Two taper roller bearings on a gear pinion stand in a 35 mm bore of a cast housing, and a cap must clamp their outer rings and close the oil bath below them. From the pinion's axis and the housing's lower face, the last outer ring covers 26.6 to 35 mm in diameter and, with a shim on it, stands 0.05 mm proud, a washer of 20 mm and a screw head reach 5.75 mm below the face as they turn, and a motor stands 24 mm from the axis on one side. The pinion's thrust peaks at 3.4 kN, at least 7 kN of clamping is wanted, and 2,000 caps are made a year.

The cap has to press on a narrow ring and leave the turning screw free. I mill it from 6061-T6 plate in two set-ups: 45 mm square, 10 mm thick, with 6 mm corner radii. Half its width is 22.5 mm, so it passes the motor with 1.5 mm to spare.

A blind bore of 26 mm, 7 mm deep, clears the screw head by 1.25 mm. It leaves a closed 3 mm floor that keeps the oil in without another seal at the shaft. The proud shim holds the cap 0.05 mm off the housing, so flange sealant must fill that joint. The land round the bore bears on the shim.

Four M4 screws on a 33 mm square give about 3 kN each, so 12 kN in all. Spread over the ring between 26.6 and 35 mm, that is 12,000 / 406 = 30 MPa, which the plate bears easily.

The model, in CadQuery:

```python
"""Pinion cap. The retainer of the pinion bearings' outer rings; it also closes the oil bath.

The origin lies on the pinion's axis in the housing's lower face, and Z points down, away from the housing.
"""

import cadquery as cq

CLEARANCE = {3: 3.4, 4: 4.5, 5: 5.5, 6: 6.6, 8: 9, 10: 11, 12: 13.5, 16: 18}

RETAINER_BORE = 26
PINION_CAP, PINION_CAP_R, PINION_CAP_OUTLINE = 10, 6, (45, 45)
PINION_CAP_BOLTS = [(x, y) for x in (-16.5, 16.5) for y in (-16.5, 16.5)]

cap = (
    cq.Workplane("XY")
    .rect(*PINION_CAP_OUTLINE)
    .extrude(PINION_CAP)
    .edges("|Z")
    .fillet(PINION_CAP_R)
)
bore = cq.Workplane("XY").circle(RETAINER_BORE / 2).extrude(7)
holes = (
    cq.Workplane("XY")
    .pushPoints(PINION_CAP_BOLTS)
    .circle(CLEARANCE[4] / 2)
    .extrude(PINION_CAP + 0.5)
)

result = cap.cut(bore).cut(holes)
```
